Three of these keep a robot's lifting platform from moving sideways; 600 a year.

- Datum: the top of a fixed tower, one under each rod.
- The platform's steel ring, 10 mm thick with a 9 mm hole over each rod, lands on the tower at its lowest and stands 57 mm above it at its highest.
- Two bronze bushes sit in the tower, bore 16.00 mm, each 25 mm long: one flush with the top, one from 55 to 80 mm down.
- The tower's bore ends 147 mm down.
- Side load: 500 N from braking on a ramp, in the worst case all on one rod. Weight is carried elsewhere.
- Slow strokes, many a day, with little lubrication.

The rod must stay in both bushes at full height and not touch bottom when lowered. At 145 mm long it reaches 88 mm into the tower when raised, 8 mm past the lower bush, and stops 2 mm above the end of the bore when landed.

Hardened shafting suits a bronze bush that is seldom greased. It is faced, tapped and ground to 15.95 mm, which leaves 0.05 mm of running clearance.

At full height the upper bush's middle is 69.5 mm below the ring. With all 500 N on one rod, bending is 34.8 N m / 398 mm³ = 87 MPa, low for this steel.

An M8 thread, 18 mm deep, takes a screw through the ring. The ring's 9 mm hole lets the rod find its line in the bushes before the screw is tightened. Chamfers of 1 mm lead it in.

The model, in FreeCAD:

```python
"""Guide rod, threaded end up.

z = 0 is its lower end, which lies 145 mm below the tower's top when the platform has landed.
"""

import FreeCAD as App
import Part
from FreeCAD import Vector

Z = Vector(0, 0, 1)
PITCH = {3: 0.5, 4: 0.7, 5: 0.8, 6: 1, 8: 1.25}
GUIDE_L = 145


def drill(shape, start, way, d, depth):
    return shape.cut(Part.makeCylinder(d / 2, depth, start, way))


def tapped(shape, start, way, size, depth):
    """A blind thread, with its tap drill three pitches deeper."""
    shape = drill(shape, start, way, size, depth)
    return drill(shape, start, way, size - PITCH[size], depth + 3 * PITCH[size])


def bar(d, length, edge=0.5):
    """A plain round piece with both ends chamfered."""
    rod = Part.makeCylinder(d / 2, length)
    rims = [e for e in rod.Edges if isinstance(e.Curve, Part.Circle)]
    return rod.makeChamfer(edge, rims)


piece = bar(15.95, GUIDE_L, 1)
piece = tapped(piece, Vector(0, 0, GUIDE_L), Z * -1, 8, 18)

result = piece
Part.show(result)
```
